For transport, the pre-aligner's vacuum chuck must be held so that its slide can't run. This bracket is the fixed half of a ring round the chuck. Measure from the chuck's axis and the top plate's upper face.

- Chuck: PEEK, 32 mm across, from 19 to 37 mm high. The lock must lift straight off.
- Top plate: two M4 threads, 12 mm either side, 70.5 mm in front.
- Deck: 18 mm high, starting 43.5 mm in front.
- Lift pins, 8 mm across and 27.5 mm high: 28 mm left, 24.5 mm in front and behind; and 28.5 mm right.
- Keeper, the other half: 2.5 mm plate, underside at 21 mm, starting 2.5 mm behind the axis. Two flat links join it on top, with M2.5 screws 19.5 mm either side and 8.5 mm in front.

Assume 10 g on the moving 1.4 kg: 140 N either way. 300 a year.

The ring has to reach the chuck over the deck from threads in front of it, so the bracket is a step: foot, web and top in 2.5 mm S235, laser-cut, bent, tapped and zinc-plated.

The top lies from 21 to 23.5 mm, level with the keeper. That is 3 mm over the deck and well below the chuck's face.  The arc belongs to a bore of 32.6 mm, which leaves 0.3 mm round the chuck: little travel in transport, yet the lock lifts off freely.

The pins leave 48.5 mm between their sides, so I make the bracket 46 mm wide. The links' M2.5 threads are cut straight into the top.

A forward push is the worst, because it lifts the foot's heel. At the screws 140 N x 21 mm meets 37 x 2.5² / 6 = 38.5 mm³: 76 MPa, a third of the yield strength. The 10 g remain to be tested.

CAD program (CadQuery, mm):

```python
"""Lock bracket. Origin on the chuck's axis, on the top plate."""

import cadquery as cq

SIDES = (1, -1)
CORNERS = ((1, 1), (-1, 1), (-1, -1), (1, -1))


def four(width, length, u=0, v=0):
    return [(u + a * width / 2, v + b * length / 2) for a, b in CORNERS]


CLEAR = {2: 2.4, 2.5: 2.9, 3: 3.4, 4: 4.5, 5: 5.5, 6: 6.6}
LOCK_W, LOCK_T, LOCK_H, LOCK_BORE, LOCK_SPLIT = 46, 2.5, 23.5, 32.6, 5
LOCK_TOE = -75.5
LOCK_WEB = -51
LOCK_CORNER = 2.5
LOCK_FEET = [(s * 12, LOCK_TOE + 5) for s in SIDES]
LINK_X = 19.5
LINK_PITCH = 17
LINK_SCREWS = four(2 * LINK_X, LINK_PITCH)

# The folded sheet; every bend has an inside radius of LOCK_T.
back, front = LOCK_WEB - LOCK_T / 2, LOCK_WEB + LOCK_T / 2
bracket = (
    cq.Workplane("YZ", origin=(-LOCK_W / 2, 0, 0))
    .moveTo(LOCK_TOE, 0)
    .lineTo(front - 2 * LOCK_T, 0)
    .tangentArcPoint((front, 2 * LOCK_T), relative=False)
    .lineTo(front, LOCK_H - 2 * LOCK_T)
    .tangentArcPoint((front + LOCK_T, LOCK_H - LOCK_T), relative=False)
    .lineTo(-LOCK_SPLIT / 2, LOCK_H - LOCK_T)
    .lineTo(-LOCK_SPLIT / 2, LOCK_H)
    .lineTo(back + 2 * LOCK_T, LOCK_H)
    .tangentArcPoint((back, LOCK_H - 2 * LOCK_T), relative=False)
    .lineTo(back, 2 * LOCK_T)
    .tangentArcPoint((back - LOCK_T, LOCK_T), relative=False)
    .lineTo(LOCK_TOE, LOCK_T)
    .close()
    .extrude(LOCK_W)
    .edges("|Z and (<Y or >Y)")
    .chamfer(LOCK_CORNER)
)

result = (
    bracket.copyWorkplane(cq.Workplane("XY", origin=(0, 0, LOCK_H)))
    .pushPoints([(0, 0)])
    .hole(LOCK_BORE)
    .pushPoints(LINK_SCREWS[2:])
    .hole(2.5)
    .pushPoints(LOCK_FEET)
    .hole(CLEAR[4])
)
```
